Joins two stays and a guard brace to the tail boom of a 30 kg spraying helicopter. Datum: the boom's axis.

- Boom: 30 mm outside, thin-walled, not to be drilled. The position along it is set at assembly.
- Two stays, one each side: flat-faced eyes 16 mm thick with 4.2 mm holes, on a cross axis 20 mm above the datum. Their inner faces are 46 mm apart.
- One brace below: the same kind of eye, on a cross axis 28 mm below the datum. Its inner face is 8 mm to the right of the middle.
- Load: up to 300 N along each stay, pulling on one side while it pushes on the other, and reversing.
- Vibration at 22 Hz; rain and crop chemicals.
- Quantity: 200 a year.

The boom may not be drilled, so the collar has to grip it. I mill it from 6061 as one 14 mm thick plate shape with a 30 mm bore, then saw a 1.5 mm slit down through the lower ears. The sides are 4 mm thick beside the bore, and the ring flexes there as it closes.

The pinch screw lies 28 mm below the axis, exactly where the brace needs its eye. One long M4 screw therefore passes through the eye, closes the slit and holds the brace.

The upper shoulders widen to 46 mm to meet the stays. Each has an M4 thread, 11 mm deep, 20 mm above the axis. That leaves nearly 6 mm of metal between its hole and the bore. The outline and the bore are cut from one direction. The slit is sawn from below, and the cross holes are drilled in a jig.

The part in build123d (millimetres):

```python
"""Stay collar. The boom's axis is z; y points up and x to the right."""

from functools import cache
from build123d import *

X = Vector(1, 0, 0)
Z = Vector(0, 0, 1)
SIDES = (1, -1)  # right, left
PITCH = {2.5: 0.45, 3: 0.5, 4: 0.7, 5: 0.8, 6: 1.0, 8: 1.25}  # ISO coarse threads
LEAD_IN = 0.4  # chamfer at the mouth of a fit
BOOM_D = 30
COLLAR_HALF = 23
COLLAR_EAR = 28
STAY_RISE = 20  # the stays end above the boom: the tail swings at 17 Hz sideways and 26 Hz up and down, clear of the rotor's 21.7
FEATURES = {}  # for each finished piece: its holes, its shape before them, and its turned profile


def done(p):
    """The finished piece of builder p."""
    FEATURES[p.part] = {"holes": getattr(p, "holes", []), "blank": getattr(p, "blank", p.part), "profile": getattr(p, "profile", None)}
    return p.part


def outline(points):
    """A sketch through corners (x, y) or (x, y, radius)."""
    with BuildSketch() as sketch:
        with BuildLine():
            Polyline(*[q[:2] for q in points], close=True)
        make_face()
        for q in points:
            if len(q) > 2:
                fillet(sketch.vertices().sort_by_distance((*q[:2], 0))[0], q[2])
    return sketch.sketch


def rect(x0, y0, x1, y1, r=0):
    return [(x, y, r) if r else (x, y) for x, y in ((x0, y0), (x1, y0), (x1, y1), (x0, y1))]


def slab(points, z0, z1, plane=Plane.XY, mode=Mode.ADD):
    extrude(plane.offset(z0) * outline(points), z1 - z0, dir=plane.z_dir, mode=mode)


def pocket(points, z0, z1, plane=Plane.XY):
    slab(points, z0, z1, plane, Mode.SUBTRACT)


def holes(p, kind, spots, way, d, depth, profile, **more):
    if not hasattr(p, "holes"):
        p.holes, p.blank = [], p.part
    tool = revolve(Plane.XZ * outline([(0, 0), *profile]), Axis.Z, mode=Mode.PRIVATE)
    with Locations([Plane(origin=spot, z_dir=way) for spot in spots]):
        add(tool, mode=Mode.SUBTRACT)
    p.holes += [{"kind": kind, "at": Vector(spot), "way": Vector(way).normalized(), "d": d, "depth": depth, **more} for spot in spots]


def drill(p, spots, way, d, depth):
    holes(p, "drill", spots, way, d, depth, [(d / 2, 0), (d / 2, depth), (0, depth + 0.3 * d)])


def seat(p, spots, way, d, depth):
    """A bored H7 seat with a flat floor and a lead-in."""
    holes(p, "seat", spots, way, d, depth, [(d / 2 + LEAD_IN, 0), (d / 2, LEAD_IN), (d / 2, depth), (0, depth)])


def tap(p, spots, way, m, depth, through=False):
    core, deep = (m - PITCH[m]) / 2, depth + 3 * PITCH[m]
    foot = [(0, depth)] if through else [(core, depth), (core, deep), (0, deep + 0.6 * core)]
    holes(p, "tap", spots, way, m, depth, [(m / 2, 0), (m / 2, depth), *foot], through=through)


SLIT = 1.5
PINCH_HALF = 8


def pinch(p, y, m):
    """A saw cut from the bore along y, and the screw's holes across it."""
    drill(p, [(PINCH_HALF, y, 0)], -X, m + 0.5, PINCH_HALF - SLIT / 2)
    tap(p, [(-PINCH_HALF, y, 0)], X, m, PINCH_HALF - SLIT / 2, through=True)
    pocket(rect(-SLIT / 2, 0, SLIT / 2, 2 * y), -20, 20)


@cache
def make_stay_collar():
    half = [(COLLAR_HALF, STAY_RISE + 5, 1), (COLLAR_HALF, STAY_RISE - 6, 2), (19, 8, 6), (19, -10, 8), (PINCH_HALF, -18, 4), (PINCH_HALF, -COLLAR_EAR - 7, 1)]
    with BuildPart() as p:
        slab(half + [(-q[0], *q[1:]) for q in reversed(half)], -7, 7)
        seat(p, [(0, 0, 7)], -Z, BOOM_D, 14)
        for side in SIDES:
            tap(p, [(side * COLLAR_HALF, STAY_RISE, 0)], X * -side, 4, 11)
        pinch(p, -COLLAR_EAR, 4)
    return done(p)


result = make_stay_collar()
```
